Between a drone's flight camera and the metal plate on each side of it there is a gap of 0.8 mm. Fill it, so that the screws can clamp the camera's tilt without bending the plate.

Two M2 screws cross the gap, 8.3 mm apart. One is the pivot. The other clamps the setting and travels with the camera through 45° along a slot in the plate. The filler turns with the camera and rubs on the plate whenever the pilot changes the angle.

The screws go into two different pieces of the camera, whose joint runs between them. Their faces are flush. Outdoor use, up to 35 °C; 600 a year.

Two loose washers would fill the gap, but they are easily dropped during a repair. One strip with both holes hangs on one screw while the other is out, turns with the camera and bridges the joint between its two pieces. With both screws out it comes loose too, but it is one piece to catch on each side instead of two.

The strip is 0.8 mm thick, like the gap, and 7 mm wide with round ends about the two holes. That gives a face of close to 90 mm². About 80 mm² of it spreads the clamping on the plate, because the strip also lies across the slot. The holes are 2.4 mm, so both M2 screws enter freely even if the camera's pieces are slightly out of line.

I print it flat and solid in PETG. A plastic face between camera and plate also spares the plate's anodising when the tilt is changed.

The part in build123d (millimetres):

```python
"""Camera spacer. Lies flat, with the pivot at the origin and the lock screw on +x."""

from build123d import *

SIDE_T = 1.5
M2_FREE = 2.4
SIDE_Y = 14.55  # middle of a camera side plate
LOCK_R = 8.3
CAMERA_W = 26
CHEEK_T, CHEEK_D = SIDE_Y - SIDE_T / 2 - CAMERA_W / 2, 7

with BuildPart() as spacer:
    with BuildSketch():
        with Locations((LOCK_R / 2, 0)):
            SlotCenterToCenter(LOCK_R, CHEEK_D)
    extrude(amount=CHEEK_T)
    with Locations((0, 0), (LOCK_R, 0)):
        Hole(M2_FREE / 2)

result = spacer.part
```
